- Joins a robot's elbow joint to the twist joint of the forearm.
- Datum: elbow axis (x, outward) where it crosses the forearm's axis (z, up).
- Elbow joint: 68 mm barrel, entering toward +x. Its 84 mm flange seats at x = 23, with 12 M3 screws on 74 mm, first at 15°.
- Twist joint: output face at z = −78, looking up, 54 across, 12 M3 on 40 mm, first at 15°. Its case starts at −81.
- Leads need 16 mm ways along the twist axis and past the elbow joint at z = −55.
- Covers rest at x = 33 (y ±18, z −56), x = −32 (y ±10, z −75) and y = ±31 (x ±14, z −75).
- Peak moment 83 N·m, about any axis.
- 8 a year.

Two joints at right angles call for an L: an upright ring for the elbow and a level plate for the twist. Milled in one from 7075-T6, the two seats keep their angle without a bolted corner.

The ring is 10 mm thick, from x = 23 to 33, bored 68 and tapped M3. The plate is also 10 thick, with its underside at z = −80. A 2 mm recess of 54 mm centres it on the output and leaves 1 mm over the twist joint's case.

The ring narrows straight from the joint to the plate. Its weakest line crosses the 16 mm lead way and the two M4 cover threads, where 43 mm of width remains. Bent sideways at 83 N·m it sees 83,000 / (43 × 10² / 6), about 116 MPa, well inside the alloy's strength. The covers screw into threads in the ring and the plate's edges, so they need no brackets of their own.

The part in build123d (millimetres):

```python
"""Elbow bracket."""

import math
from collections import namedtuple
from build123d import *

PITCH = {3: 0.5, 4: 0.7, 5: 0.8, 6: 1.0, 8: 1.25, 10: 1.5}
TAP_DRILL = {3: 2.5, 4: 3.3, 5: 4.2, 6: 5.0, 8: 6.8, 10: 8.5}
CLEAR = {3: 3.4, 4: 4.5, 5: 5.5, 6: 6.6, 8: 9.0}
COUNTERBORE = {3: 6.5, 4: 8.0, 5: 9.5, 6: 11.0, 8: 15.0}
LEAD_IN = 0.4  # chamfer on seats and spigots
Frame = namedtuple("Frame", "name ratio flange flange_z seat_z bolts bolt_l body end output output_bolts output_screw thread input input_z input_bolts bore stator gap rotor stack_z step_z hub_l brake_z")
MEDIUM = Frame("Medium", ratio=100, flange=84, flange_z=-13, seat_z=-20, bolts=(74, 12, 15), bolt_l=20, body=64, end=-48.5, output=54, output_bolts=(40, 12, 15), output_screw=3, thread=4.5,
               input=33, input_z=-55.5, input_bolts=(27, 6, 0), bore=19, stator=60, gap=43, rotor=33, stack_z=-55, step_z=-68, hub_l=16, brake_z=-71.5)  # size 17
BARREL_WALL = 2
JOINT_SEAT = -27
CABLE_BORE = 16
OUTPUT_PLATE, OUTPUT_RECESS = 10, 2  # every plate that is bolted on an output
RING_T = 10  # every ring that carries a joint
GUARD_SCREWS = [(-18, -56), (18, -56)]
ELBOW_COVER_SCREWS = [(-10, -75), (10, -75)]
ELBOW_X, FOREARM_TWIST_Z = -4, -78  # output faces
ELBOW_WAY_Z = -55
CUFF_SCREWS = [(-14, -75), (14, -75)]
X, Y, Z = Vector(1, 0, 0), Vector(0, 1, 0), Vector(0, 0, 1)
ADD = Mode.ADD
CUT = Mode.SUBTRACT
Boss = namedtuple("Boss", "u v r")  # a circle that an outline wraps


def sind(a):
    return math.sin(math.radians(a))


def cosd(a):
    return math.cos(math.radians(a))


def ring_of(pcd, count=4, start=45, centre=(0, 0)):
    """Places on a bolt circle."""
    return [(centre[0] + pcd / 2 * cosd(start + k * 360 / count), centre[1] + pcd / 2 * sind(start + k * 360 / count)) for k in range(count)]


def on(axis, level, places):
    """Places on a plane across an axis, as points. They are (y, z) across x, (x, z) across y and (x, y) across z."""
    return [Vector({"x": (level, u, v), "y": (u, level, v), "z": (u, v, level)}[axis]) for u, v in places]


def outline(nodes):
    """A face through corners (u, v), rounded corners (u, v, radius) and Boss circles."""
    if sum(a[0] * b[1] - b[0] * a[1] for a, b in zip(nodes, [*nodes[1:], nodes[0]])) < 0:
        nodes = nodes[::-1]
    lines, edges = [], []
    for a, b in zip(nodes, [*nodes[1:], nodes[0]]):
        (p, r), (q, s) = [(Vector(n[0], n[1]), n.r if isinstance(n, Boss) else 0) for n in (a, b)]
        run = (q - p).normalized().rotate(Axis.Z, math.degrees(math.asin((r - s) / (q - p).length)))
        lines.append([p + run.cross(Z) * r, q + run.cross(Z) * s, run])
    for node, before, after in zip(nodes, [lines[-1], *lines], lines):
        corner, bend = Vector(node[0], node[1]), before[2] - after[2]
        if isinstance(node, Boss):
            edges.append(Edge.make_three_point_arc(before[1], corner + bend.normalized() * node.r, after[0]))
        elif len(node) > 2 and node[2]:
            half = math.acos(before[2].dot(after[2])) / 2
            before[1], after[0] = corner - before[2] * node[2] * math.tan(half), corner + after[2] * node[2] * math.tan(half)
            edges.append(Edge.make_three_point_arc(before[1], corner - bend.normalized() * node[2] * (1 / math.cos(half) - 1), after[0]))
        else:
            edges.append(None)
    return Face(Wire([e for arc, line in zip(edges, lines) for e in (arc, Edge.make_line(*line[:2])) if e is not None]))


def prism(axis, faces, start, end, mode=ADD, both=False):
    """Extrudes outlines along an axis, from start to end; both: on the other side of the middle too."""
    plane = {"x": Plane.YZ, "y": Plane.XZ, "z": Plane.XY}[axis]
    along = {"x": X, "y": Y, "z": Z}[axis]
    faces = [outline(f) if isinstance(f, list) else f for f in (faces if isinstance(faces, tuple) else (faces,))]
    spans = [(start, end), (-start, -end)] if both else [(start, end)]
    add([Solid.extrude((plane * f).moved(Pos(along * a)), along * (b - a)) for f in faces for a, b in spans], mode=mode)


def spun(profile):
    """The solid of a profile of (radius, z) corners about z."""
    return Solid.revolve(Plane.XZ * (outline(profile) if isinstance(profile, list) else profile), 360, Axis.Z)


def facing(at, way):
    """A place whose z points that way."""
    return Location(Plane(at, x_dir=Y if abs(Vector(way).X) > 0.9 else X, z_dir=way))


def holes(points, way, profile):
    tool = spun([(0, -0.01), (profile[0][0], -0.01), *profile])
    add([facing(p, way) * tool for p in points], mode=CUT)


def drilled(points, way, d, depth):
    """Through holes, entered at the points."""
    holes(points, way, [(d / 2, 0), (d / 2, depth + 0.01), (0, depth + 0.01)])


def counterbored(points, way, size, depth, sunk, hole=None):
    """Through holes for cap screws, with room for the head."""
    d = COUNTERBORE[size]
    holes(points, way, [(d / 2, 0), (d / 2, sunk), (0, sunk)])
    drilled([p + way * sunk for p in points], way, hole or CLEAR[size], depth - sunk)


def tapped(points, way, size, depth, through=False):
    """Threads; under a blind one the tap drill runs on for two and a half pitches."""
    core, deep = TAP_DRILL[size] / 2, depth + 2.5 * PITCH[size]
    end = [(size / 2, depth + 0.01), (0, depth + 0.01)] if through else [(size / 2, depth), (core, depth), (core, deep), (0, deep + core / math.tan(math.radians(59)))]
    holes(points, way, [(size / 2, 0), *end])


def seat(points, way, d, depth, through=True, lead=LEAD_IN):
    """H7 holes with a lead-in: reamed up to 25, bored above."""
    far = depth + 0.01 * through
    holes(points, way, [(d / 2 + lead, 0), (d / 2, lead), (d / 2, far), (0, far)])


def placed_on(at, way, places):
    """Places on the face that lies across that way, as points."""
    return [(facing(at, way) * Pos(*p)).position for p in places]


def joint_ring(size, at, way, thick=RING_T, bore=None):
    """Bore and threads for a rotary joint that goes in that way; the bore may run on beyond the ring."""
    seat([at], way, size.body + 2 * BARREL_WALL, bore or thick)
    tapped(placed_on(at, way, ring_of(*size.bolts)), way, 3, 7 if bore else thick, through=not bore)


def output_seat(size, at, way, thick=OUTPUT_PLATE, sunk_heads=False, bolts=None):
    """Pilot recess, bolts and cable hole of a plate that sits on a joint's output; way leads from its face into the plate."""
    bolts = placed_on(at + way * OUTPUT_RECESS, way, bolts or ring_of(*size.output_bolts))
    seat([at], way, size.output, OUTPUT_RECESS, through=False)
    if sunk_heads:
        counterbored([p + way * (thick - OUTPUT_RECESS) for p in bolts], -way, size.output_screw, thick - OUTPUT_RECESS, thick - OUTPUT_PLATE)
    else:
        drilled(bolts, way, CLEAR[size.output_screw], thick - OUTPUT_RECESS)
    drilled([at + way * OUTPUT_RECESS], way, CABLE_BORE, thick - OUTPUT_RECESS)


low, ring = FOREARM_TWIST_Z - OUTPUT_RECESS, (ELBOW_X - JOINT_SEAT, ELBOW_X - JOINT_SEAT + RING_T)
top = low + OUTPUT_PLATE
with BuildPart() as bracket:  # from the elbow's axis
    prism("z", [(-32, -31, 12), (ring[1], -31), (ring[1], 31), (-32, 31, 12)], low, top)
    prism("x", [Boss(0, 0, MEDIUM.flange / 2 + 0.5), (-31, top), (31, top)], *ring)
    output_seat(MEDIUM, Z * low, Z)
    joint_ring(MEDIUM, X * ring[0], X)
    tapped(on("x", ring[1], GUARD_SCREWS), -X, 4, RING_T, through=True)
    drilled([Vector(ring[0], 0, ELBOW_WAY_Z)], X, CABLE_BORE, RING_T)
    tapped(on("x", -32, ELBOW_COVER_SCREWS), X, 4, 8)
    for s in (-1, 1):
        tapped(on("y", s * 31, CUFF_SCREWS), -Y * s, 3, 5)

result = bracket.part
```
